A take-out robot stands on the fixed platen of an injection press. This part joins its hollow steel pedestal to the platen. Positions are from the centre of the bolt pattern.

- Platen: M16 threads at ±210 mm lengthwise and ±52.5 mm across.
- Pedestal: a box of 6 mm plate, centred, 370 mm long and 124 mm wide outside. Its end walls' outer faces are at ±180 mm. From 145 mm above the platen, one end leans outward by 30°, over its pair of bolts. It is closed at the top, and goes through a paint oven once this part is on.
- Load: 2.5 kN m tipping lengthwise at rest, and about 8 kN m for a moment if the robot's carriage hits its end stop.
- The robot reaches 1.8 m sideways, so the seat on the platen must be flat in the finished pedestal.
- The bolts are tightened from above with a normal socket.
- 120 a year.

The tipping moment over 420 mm pulls 6 kN on one pair of bolts at rest, and 19 kN in a hit. They sit 30 mm outside the end wall, so the plate bends with 180 N m there, or 570 N m in a hit. At 170 mm wide and 14 mm thick it sees about 32 and 103 MPa, the second still under half of what S235 bears.

I laser-cut it from 15 mm plate and weld the pedestal on. Welding pulls a plate hollow, so the last millimetre comes off the underside afterwards, and that face stays free of paint. A length of 470 mm leaves 25 mm outside the bolt centres, and the bolts stand 25 mm clear of the pedestal's ends, which gives a socket room. The leaning end passes more than 140 mm above the plate there, and a socket on its ratchet takes under 100 mm.

Four 6.6 mm holes inside the box let hot air out during welding and in the oven; without them the closed pedestal would have no vent. The bolt holes are 17.5 mm.

CAD program (FreeCAD, mm):

```python
"""Foot plate."""

import FreeCAD as App
import Part
from FreeCAD import Vector

Z = Vector(0, 0, 1)
BOTH = (1, -1)
CLEAR = {3: 3.4, 4: 4.5, 5: 5.5, 6: 6.6, 8: 9, 10: 11, 12: 13.5, 16: 17.5}
FACING = 1  # milled off the underside after welding
FOOT_L, FOOT_W, FOOT_T = 470, 170, 15 - FACING
FOOT_BOLTS = [Vector(a * 420 / 2, b * 105 / 2, FOOT_T) for a in BOTH for b in BOTH]  # M16 on the platen's grid of 35 to EUROMAP 18
VENTS = [Vector(a * 150, b * 35, FOOT_T) for a in BOTH for b in BOTH]  # let the closed pedestal breathe while it is welded and stoved


def holes(points, out, d, depth):
    """Holes into the face that looks along out."""
    return [Part.makeCylinder(d / 2, depth, p, -out) for p in points]


stock = 0

part = Part.makeBox(FOOT_L, FOOT_W, FOOT_T + stock, Vector(-FOOT_L / 2, -FOOT_W / 2, -stock))
corners = [e for e in part.Edges if e.BoundBox.ZLength > (FOOT_T + stock) / 2]
part = part.makeFillet(10, corners)
part = part.cut(holes(FOOT_BOLTS, Z, CLEAR[16], FOOT_T + stock))
part = part.cut(holes(VENTS, Z, CLEAR[6], FOOT_T + stock))

result = part
Part.show(result)
```
